- Outer side wall of a tracked robot's hull; it carries three wheel axles.
- Datum: middle axle's centre; x along the hull, z up.
- Two axle housings at x ±315: 44 mm pilot, 8 mm long, with a 66 mm flange on the inner face and three M5 threads on a 55 mm circle.
- Fixed middle axle: 16 mm spigot, 34 mm collar outside.
- Floor at z −59 and deck at z +145, each with M4 screws at x 0, ±150, ±300.
- End plates at x ±367, with M4 screws at z −38, 47 and 122; the front one has none at 47. Either end of the wall may be the front.
- A chain tensioner behind the wall, at x 143, z 18 to 58, needs a key from outside. Its 30 × 84 cover has screws 70 apart.
- Load: 610 N on any wheel, 62 mm outside the wall.
- Wet, gritty. 40 a year.

Wheel loads enter at three points and screws at the rim, so the plate needs its full thickness only there. It starts as 8 mm 6061-T6, 734 × 204 mm, cut by laser. Eight millimetres matches the housings' pilots and leaves room for M4 threads in the edges.

The mill sinks five pockets 6 mm deep from inside, leaving a 2 mm skin. That removes about 1.5 kg of the blank's 3.2 kg. Rims 15 mm high remain along floor and deck, and a 48 mm wide band stands behind the middle axle.

The housing bores and the 16 mm hole are finished to size after cutting, because they align the axles. Countersinks outside keep the housing screws flush. A 16 × 56 mm slot lets a key follow the tensioner over its 40 mm of travel. Turned half round, the same plate serves the other side.

The model, in CadQuery:

```python
"""Side plate."""

from math import cos, radians, sin, tan
import cadquery as cq

TYRE_D = 260
AXLE_X = 315
LINK_T = 16
PAD_H = 7
TRACK_R = (TYRE_D + LINK_T) / 2
AXLE_Z = TRACK_R + LINK_T / 2 + PAD_H
HULL_X = 367
HULL_Z = 90
DECK_Z = 302
SKIN = 4
WALL_T = 8
POCKETS = [(x, (-44, 130)) for x in ((-272, -24), (24, 126), (160, 272))] + [(x, (45, 130)) for x in ((-352, -284), (284, 352))]  # inside the side plates
POCKET_R, POCKET_DEPTH = 12, 6
EDGE_SCREWS_X = (-300, -150, 0, 150, 300)
END_SCREWS_Z = (115, 200, 275)
HOUSING_PILOT = 44
HOUSING_BOLT_R = 27.5
MOTOR_X = 55
IDLER_OFFSET = 88
IDLER_Z, TAKE_UP = 58.4, 40  # where a new chain is taut, and how far an idler slides down from there
TENSIONER_COVER, TENSIONER_OPENING = (30, 84, 2), (16, 56)
OPENING_AT = (MOTOR_X + IDLER_OFFSET, IDLER_Z - TAKE_UP / 2)
COVER_SCREWS = [(0, s * (TENSIONER_COVER[1] / 2 - 7)) for s in (-1, 1)]
FLOOR_TOP, DECK_UNDER = HULL_Z + SKIN, DECK_Z - SKIN
PITCHES = {3: 0.5, 4: 0.7, 5: 0.8, 6: 1, 8: 1.25, 10: 1.5}
CLEAR = {3: 3.4, 4: 4.5, 5: 5.5, 6: 6.6, 8: 9}
SIDES = (-1, 1)


def ring(radius, count, start=0):
    return [(radius * cos(radians(start + 360 * k / count)), radius * sin(radians(start + 360 * k / count))) for k in range(count)]


def tap(body, workplane, points, d, depth):
    """Blind threads, with the core hole three pitches deeper and the drill's point."""
    core, reach = d - PITCHES[d], depth + 3 * PITCHES[d]
    tip = core / 2 / tan(radians(59))
    thread = (
        cq.Workplane("XY")
        .polyline([(0, 0), (d / 2, 0), (d / 2, -depth), (core / 2, -depth), (core / 2, -reach), (0, -reach - tip)])
        .close()
        .revolve(360, (0, 0), (0, 1))
        .rotate((0, 0, 0), (1, 0, 0), 90)
        .val()
    )
    return body.copyWorkplane(workplane).pushPoints(points).cutEach(lambda loc: thread.moved(loc), True)


def wall_blank():
    """A plate of the hull's inner length and height, about the line of the axles, with tapped end edges."""
    wall = cq.Workplane("XY", origin=(0, 0, (FLOOR_TOP + DECK_UNDER) / 2 - AXLE_Z)).box(2 * HULL_X, WALL_T, DECK_UNDER - FLOOR_TOP)
    heights = [z - AXLE_Z for z in END_SCREWS_Z]
    wall = tap(wall, cq.Workplane("YZ", origin=(HULL_X, 0, 0)), [(0, z) for z in heights], 4, 10)
    return tap(wall, cq.Workplane("ZY", origin=(-HULL_X, 0, 0)), [(z, 0) for z in heights], 4, 10)


def shifted(points, origin):
    return [(x + origin[0], y + origin[1]) for x, y in points]


outer_face = cq.Workplane("XZ", origin=(0, -WALL_T / 2, 0))

plate = (
    wall_blank()
    .copyWorkplane(outer_face)
    .pushPoints([(s * AXLE_X, 0) for s in SIDES])
    .hole(HOUSING_PILOT)
    .copyWorkplane(outer_face)
    .pushPoints([(0, 0)])
    .hole(16)
    .copyWorkplane(outer_face)
    .pushPoints(shifted(COVER_SCREWS, OPENING_AT))
    .hole(4)
)

# a key reaches the chain tensioner between two tyres
opening = (
    cq.Workplane("XZ")
    .center(*OPENING_AT)
    .slot2D(*TENSIONER_OPENING[::-1], 90)
    .extrude(WALL_T, both=True)
)
plate = plate.cut(opening)

# Clearance holes for ISO 10642 screws.
plate = (
    plate.copyWorkplane(outer_face)
    .pushPoints([(s * AXLE_X + x, z) for s in SIDES for x, z in ring(HOUSING_BOLT_R, 3, 90)])
    .cskHole(CLEAR[5], 2 * (1.12 * 5 + 0.1), 90)
)

for x, z in POCKETS:
    pocket = (
        cq.Workplane("XZ", origin=(sum(x) / 2, WALL_T / 2, sum(z) / 2))
        .rect(x[1] - x[0], z[1] - z[0])
        .extrude(POCKET_DEPTH)
        .edges("|Y")
        .fillet(POCKET_R)
    )
    plate = plate.cut(pocket)

plate = tap(plate, cq.Workplane("YX", origin=(0, 0, FLOOR_TOP - AXLE_Z)), [(0, x) for x in EDGE_SCREWS_X], 4, 10)
plate = tap(plate, cq.Workplane("XY", origin=(0, 0, DECK_UNDER - AXLE_Z)), [(x, 0) for x in EDGE_SCREWS_X], 4, 10)

result = plate
```
